Nine lines enter the robot's base through an as-cast tunnel, 110 wide and 35 high with 8 mm corner radii. The wall there is about 10 thick and curved to a radius of about 160. The base joint twists the harness by ±170° further on, and none of that movement may reach the connectors behind the tunnel.

Side by side, the lines measure 4, 10, 6, 6, 13, 9, 9, 8 and 8 mm in diameter, in that order. Two are soft hoses, for gas and for old grease. The harness is made up on the bench with its plugs fitted, and has to be changed that way, so nothing can be threaded over its ends. We build 400 robots a year with one of these in each. Expect some grease and dust.

The part has to grip nine lines of six different diameters and fit a rough cast hole, so it is rubber. Nitrile stands the grease. A flat piece laser-cut from 10 mm sheet needs no mould.

It is cut 112 by 37, 1 mm over the tunnel on every side. It wedges in place, takes up the casting's tolerance and can be pulled out again with the harness.

Each hole is 0.5 smaller than its line, which grips without pinching the hoses flat. A 0.5 mm slit runs from each hole to the top edge, so a line is laid in sideways with its plug on. Pressing the clamp into the tunnel narrows the slits. The holes lie in one row, with at least 2.5 mm of rubber between neighbours.

The part in FreeCAD (millimetres):

```python
"""Harness clamp."""

import FreeCAD as App
import Part
from FreeCAD import Vector

DECK_UNDER = 46
TUNNEL = (-55, 55, 10, DECK_UNDER - 1, 8)  # x from, x to, y from, y to, corner radius
CLAMP_THICK = 10
CLAMP_Z = 29
CLAMP_SQUEEZE = 0.5
LANES = {"earth": (4, 52), "signal trunk": (10, 43), "J1 encoder": (6, 32), "J2 encoder": (6, 23), "power trunk": (13, 10.5), "J2 motor": (9, -3.5), "J1 motor": (9, -16.5), "gas": (8, -29), "grease": (8, -44)}
CAST_OVERSIZE = 1
SLIT = 0.5


def rounded_plate(x0, x1, y0, y1, r, thick):
    plate = Part.makeBox(x1 - x0, y1 - y0, thick, Vector(x0, y0, 0))
    uprights = [e for e in plate.Edges if e.BoundBox.ZLength > thick / 2]
    return plate.makeFillet(r, uprights)


def slit_hole(body, x, y, d):
    """Grips a cable, which is laid in through the slit."""
    hole = Part.makeCylinder((d - CLAMP_SQUEEZE) / 2, CLAMP_THICK, Vector(x, y, 0))
    slit = Part.makeBox(SLIT, 40, CLAMP_THICK, Vector(x - SLIT / 2, y, 0))
    return body.cut(hole).cut(slit).removeSplitter()


x0, x1, y0, y1, r = TUNNEL
clamp = rounded_plate(
    x0 - CAST_OVERSIZE,
    x1 + CAST_OVERSIZE,
    y0 - CAST_OVERSIZE,
    y1 + CAST_OVERSIZE,
    r + CAST_OVERSIZE,
    CLAMP_THICK,
)
for d, y in LANES.values():
    clamp = slit_hole(clamp, y, CLAMP_Z, d)

result = clamp
Part.show(result)
```
